On each end of a cabinet bed's base a bedside tray swings up from a fixed rail. Design that rail, at 2,000 a year. It sits between two posts 500 mm apart, against a flat end panel that has four screw holes, 10 mm above the rail's underside and 60 and 165 mm either side of the middle. Two folding brackets screw to its underside, 115 mm either side of the middle. Measured from the panel and the rail's underside, their pivot line lies 39 mm out and 10 mm up. Each bracket's body is 8 mm thick and needs room from 15 to 43 mm out and 14 mm up; its screws sit 11 and 37 mm out, 23 mm to each side. The raised tray's surface is 10 mm above the pivot and should run level with the rail. The posts stand out 49 mm. Tray and load put 13 N·m on the rail at the panel.

The pivots have to lie inside the rail so that the raised tray comes level with it. That sets the thickness: 10 mm below the pivot and 10 mm above, 20 mm in all. The rail is 500 mm long and 49 mm deep, flush with the posts.

Two pockets in the underside, 12 × 32 mm and 16 mm deep, take the bracket bodies with 2 mm to spare on each flank and above. They leave 4 mm of wood on top, so the surface stays unbroken.

I use acacia, because the screws must hold in a small section. The load tips the rail about its lower edge, which the 1.5 mm chamfer leaves 8.5 mm below the panel screws: 13,000 / 8.5 / 4 = 382 N each, before any help from glue. Their 2.8 mm pilots run 26 mm into the rear edge. The bracket pilots stop at 15 mm, short of the top.

CAD program (OpenSCAD, mm):

```openscad
// Tray rail. Its underside, with the slots for the brackets, is on top; y = 0 lies on the base end.

$fn = 96;

EASE = 1.5;
PILOT = 2.8;
BASE_D = 544;
POST_W = 49;
POST_T = 22;
TRAY_RAIL_T = 20;
TRAY_RAIL_SCREWS = [-165, -60, 60, 165];
PIVOT_IN = TRAY_RAIL_T / 2; // the trays turn about a line inside the rail, and rise flush with it
BRACKET_AT = 115;
PLATE_HOLES = [for (x = [-23, 23], y = [2, 28]) [x, y]]; // behind the pivot
BRACKET_SLOT = [12, 32, 3.5]; // width, length and corner radius
BRACKET_SLOT_D = 16;
BRACKET_SLOT_AT = 29;
SIDES = [-1, 1];

eps = 0.01;

module slots() {
    width = BRACKET_SLOT[0];
    length = BRACKET_SLOT[1];
    corner = BRACKET_SLOT[2];
    for (s = SIDES)
        translate([s * BRACKET_AT, BRACKET_SLOT_AT, TRAY_RAIL_T - BRACKET_SLOT_D])
            linear_extrude(BRACKET_SLOT_D + eps)
                offset(r = corner) offset(delta = -corner)
                    square([width, length], center = true);
}

module blank() {
    rail_l = BASE_D - 2 * POST_T;
    hull() {
        translate([-rail_l / 2, 0, 0])
            cube([rail_l, POST_W, TRAY_RAIL_T - EASE]);
        translate([-rail_l / 2 + EASE, EASE, 0])
            cube([rail_l - 2 * EASE, POST_W - 2 * EASE, TRAY_RAIL_T]);
    }
}

module rail() {
    difference() {
        blank();
        slots();
        for (x = TRAY_RAIL_SCREWS)
            translate([x, -eps, TRAY_RAIL_T / 2])
                rotate([-90, 0, 0])
                    cylinder(d = PILOT, h = 26 + eps);
        for (s = SIDES, p = PLATE_HOLES)
            translate([s * BRACKET_AT + p[0], POST_W - PIVOT_IN - p[1], TRAY_RAIL_T - 15])
                cylinder(d = PILOT, h = 15 + eps);
    }
}

rail();
```
